Each drive motor of a golf trolley lies inside the axle tube and is fixed only at its gearbox end, so its free end needs a support that keeps it central and quiet. At that end the motor has a round end bell, 46 mm across and 8 mm long, in front of a 54 mm body; the tube's bore is 57 mm, and 57.3 mm near the mouth. The motor weighs about 0.8 kg, shakes over rough ground, runs warm and may sweat a little grease. It is pushed into the tube with the support already on it, and two terminals in the end face, 16 mm off the axis, must stay free. The yearly need is 4,000.

The support has to fill a ring-shaped gap, give a little under shocks and go in blind. A plain moulded ring does this. NBR suits the warmth and the grease.

The bore is 45 mm, 1 mm under the end bell, so the ring grips by its own stretch and needs no glue. It is moulded 57.2 mm across. Stretched on, it grows to about 58 mm, and the tube then squeezes it by roughly 0.5 mm a side.

It is 8 mm long, as long as the bell, so it ends level with the face and leaves the terminals free. All edges have a 0.5 mm chamfer. This leads the ring over the bell, and past the step where the tube narrows from 57.3 to 57 mm. The ring is the same from both ends, so it can't be fitted the wrong way round.

The part in FreeCAD (millimetres):

```python
"""Motor support."""

import FreeCAD as App
import Part
from FreeCAD import Vector

LEAD_IN = 0.5
AXLE_D = 60
AXLE_WALL = 1.5
AXLE_BORE = AXLE_D - 2 * AXLE_WALL
BELL_D = 46
BELL_L = 8
SUPPORT_L, SUPPORT_SQUEEZE, SUPPORT_STRETCH = BELL_L, 0.2, 1

outside, bore = AXLE_BORE + SUPPORT_SQUEEZE, BELL_D - SUPPORT_STRETCH
ring = Part.makeCylinder(outside / 2, SUPPORT_L)
ring = ring.cut(Part.makeCylinder(bore / 2, SUPPORT_L))
ring = ring.makeChamfer(LEAD_IN, [e for e in ring.Edges if isinstance(e.Curve, Part.Circle)])

result = ring
Part.show(result)
```
